An airspeed sensor stands in a small open tray on the side of a drone's nose. It needs a lid that keeps wind and dirt off, and the crew must be able to look in before a flight and see whether water has got inside.

Measure x outward from the fuselage's skin, y aft from the tray's middle, and z up from the tray's rim. The rim is 13.5 mm wide (x) and 26 mm long, with 1.5 mm corners. Two notches, 4.05 mm wide and 5 mm deep, cut through it: one in front at x = 7.8, where a 4 mm pitot probe passes with its axis 3 mm below the rim, and one toward the fuselage at y = 0, for the sensor's lead. The sensor's board rises through it: 1.2 mm thick about x = 7.8, 9 mm long about y = 0, up to z = 18.6. A pressure cell on the board fills x 5.8 to 11 and y -5.9 to 2, up to z = 6.6.

Air passes at 18 m/s, which loads the lid with about 0.1 N. Expect sun and careless thumbs. Volume is 2,000 a year.

Looking in calls for a clear part, and thumbs call for a tough one, so I use polycarbonate, injection moulded. Sun yellows and embrittles the plain grade, so it must be a UV-stabilised one.

The lid is a flange with a tower. The flange, 13.1 x 26 x 1.2 mm, covers the tray's rim and is glued to it. It starts 0.4 mm off the fuselage, so that it seats on the rim and not against the skin.

The flange's flat underside alone doesn't close the rim's two notches. Over the probe it would leave a gap 4 mm wide and 1 mm high at its lowest, which faces the wind; the lead's notch would open into the 0.4 mm slit beside the skin. So I have both notches filled with neutral-cure silicone, round probe and lead, when the lid is glued on. It is heaped slightly above the rim, so that the flange presses into it and no gap stays. I choose an alkoxy grade: silicones that give off acetic acid can corrode the sensor's board, and oxime ones can craze polycarbonate.

The tower is 11 x 15 mm at its foot, with walls and roof of 1.2 mm. That leaves 8.6 x 12.6 mm inside. The pressure cell decides the length: it comes within 0.4 mm of the front wall at the mouth. The tower stands 31 mm high, well above the board.

Inside and outside taper by 1°, so that the wall stays even and the core draws out straight. Outer corners have 3 mm radii and inner ones 1.8 mm, which keeps the wall even round the bends and the view undistorted on the flats.

The model, in FreeCAD:

```python
"""Sensor hood. The clear lid of the airspeed sensor's tray, with a tower for the sensor's board."""

import math

import FreeCAD as App
import Part
from FreeCAD import Vector

DRAFT = 1.0


def rect(u0, u1, v0, v1, radius, z):
    """The wire of a rectangle with rounded corners at the level z."""
    a0, a1 = u0 + radius, u1 - radius
    b0, b1 = v0 + radius, v1 - radius
    up = Vector(0, 0, 1)
    return Part.Wire([
        Part.makeLine(Vector(a0, v0, z), Vector(a1, v0, z)),
        Part.makeCircle(radius, Vector(a1, b0, z), up, 270, 360),
        Part.makeLine(Vector(u1, b0, z), Vector(u1, b1, z)),
        Part.makeCircle(radius, Vector(a1, b1, z), up, 0, 90),
        Part.makeLine(Vector(a1, v1, z), Vector(a0, v1, z)),
        Part.makeCircle(radius, Vector(a0, b1, z), up, 90, 180),
        Part.makeLine(Vector(u0, b1, z), Vector(u0, b0, z)),
        Part.makeCircle(radius, Vector(a0, b0, z), up, 180, 270),
    ])


def block(x0, x1, y0, y1, z0, z1, radius, taper=0.0):
    """A box from the level z0 to the level z1, up or down, that narrows by the taper on its way."""
    bottom = rect(x0, x1, y0, y1, radius, z0)
    if not taper:
        return Part.Face(bottom).extrude(Vector(0, 0, z1 - z0))
    d = abs(z1 - z0) * math.tan(math.radians(taper))
    top = rect(x0 + d, x1 - d, y0 + d, y1 - d, radius - d, z1)
    return Part.makeLoft([bottom, top], True, True)


hood = block(0.4, 13.5, -13, 13, 0, 1.2, 1.5)  # silicone fills the rim's two notches under it
hood = hood.fuse(block(2.3, 13.3, -7.5, 7.5, 0, 31, 3, DRAFT)).removeSplitter()
hood = hood.cut(block(3.5, 12.1, -6.3, 6.3, 0, 29.8, 1.8, DRAFT))

result = hood
Part.show(result)
```
